Please design the insulating card under an inverter's circuit. It separates live copper from an earthed copper base and passes the chips' heat.

From the module's centre, the copper pattern on top covers x = -1.5 to 51.5 mm and y = -22 to 22 mm, with its two far corners cut 7 mm at 45°. Copper must stay 1 mm from the card's edge. The card lies in a frame's opening that ends at x = 53 and y = ±23.5 mm; at the far corners, screw recesses limit it to x + |y| = 68.7 mm. A second card ends at x = -3.5 mm.

The test voltage is 2500 V AC for one minute. Below an 8 x 9 mm chip, this card may add 0.25 K/W at most, counted straight down. It is heated with copper on both faces, so a long, narrow shape is unwelcome. 100,000 a year.

Alumina insulates and conducts heat well enough if it is thin. At 0.32 mm and 24 W/mK, an 8 x 9 mm chip sees 0.00032 / (24 x 0.000072) = 0.19 K/W. A 0.63 mm card would give 0.36 K/W and fail. The test voltage puts 2500 / 0.32 = 7.8 kV/mm across it, which remains to be proved on samples.

The outline adds the 1 mm margin to the copper: 55 x 46 mm, from x = -2.5 to 52.5. That is a side ratio of 1.2. It leaves 0.5 mm to the frame and 1 mm to the other card.

The two far corners are cut 7.5 mm at 45°, which keeps the same 0.5 mm from the opening beside the screw recesses.

The card is tape cast and fired, and its edges are ground. It has no holes or steps, so it is a flat sheet with straight sides.

The model, in OpenSCAD:

```openscad
// Inverter ceramic.

$fn = 96;

CERAMIC_END = 52.5;
CERAMIC_W = 46;
CERAMIC_T = 0.32;
CERAMIC_CUT = 7.5;
INVERTER_L = 55;

// A substrate's outline; its outer corners are cut to clear the screw recesses.
module card(length) {
    inner = CERAMIC_END - length;
    x = CERAMIC_END;
    y = CERAMIC_W / 2;
    cut = CERAMIC_CUT;
    polygon([
        [inner, -y], [x - cut, -y], [x, cut - y],
        [x, y - cut], [x - cut, y], [inner, y]
    ]);
}

linear_extrude(height = CERAMIC_T)
    card(INVERTER_L);
```
